One of the two long members of a floor track on which a welding robot's carriage rolls.

- Length 6,000 mm. Feet are welded to it every 1,100 mm, the first 100 mm from the end.
- Its top face carries welded rail seats. A rail load of 7 kN, taken as standing midway between two simple supports, may sag it by 0.15 mm at most.
- Sheet covers screw to its outer face with M6 screws, 17 mm below the top face, at 50, 500 and 950 mm along each metre.
- Section no larger than 160 × 160 mm.
- Workshop with grinding dust.
- 120 a year.

Sag decides the section. A square tube of 140 × 140 × 6 has a second moment of area of 9.2×10⁶ mm⁴, so 7 kN over 1,100 mm gives 0.10 mm. A 120 mm tube of the same wall would sag about 0.16 mm and miss the limit.

Stress is no issue: 7,000 × 1,100 / 4 over 131,000 mm³ is 15 MPa. Plain S235 is therefore enough, and it welds easily to feet and seats.

The tube is sawn to 6,000 mm and drilled in a jig. The 18 cover holes go through the outer wall only. At 6 mm, that wall gives an M6 thread one full diameter of engagement, so no nuts are needed inside a tube that nobody can reach into. Feet and seats are welded on, and the beam itself needs no further machining.

CAD program (FreeCAD, mm):

```python
"""Bed beam. x runs along it from one end; y = 0 and z = 0 are the middle of its section, +Y is the outer face and +Z the top.
BEAM_Z (its underside) and COVER_HOLE_Z are heights above the floor."""

import FreeCAD as App
import Part
from FreeCAD import Vector

BED_L = 6000
BEAM = 140
BEAM_WALL = 6
BEAM_Z = 48
COVER_L = 1000
COVER_PITCH = 450
COVER_HOLE_Z = 171


def rounded_bar(length, w, h, radius):
    """A solid bar along x, with its long edges rounded."""
    bar = Part.makeBox(length, w, h, Vector(0, -w / 2, -h / 2))
    long_edges = [e for e in bar.Edges if e.BoundBox.XLength > length / 2]
    return bar.makeFillet(radius, long_edges)


COVER_HOLES = [COVER_L / 2 + k * COVER_PITCH for k in (-1, 0, 1)]
COVER_STARTS = range(0, BED_L, COVER_L)


def make_tube(length, w, h, wall):
    """Sawn tube along x."""
    outside = rounded_bar(length, w, h, 2 * wall)
    inside = rounded_bar(length, w - 2 * wall, h - 2 * wall, wall)
    return outside.cut(inside)


screws = [
    Part.makeCylinder(6 / 2, BEAM_WALL, Vector(x0 + x, BEAM / 2, COVER_HOLE_Z - BEAM_Z - BEAM / 2), Vector(0, -1, 0))
    for x0 in COVER_STARTS
    for x in COVER_HOLES
]

result = make_tube(BED_L, BEAM, BEAM, BEAM_WALL).cut(screws)
Part.show(result)
```
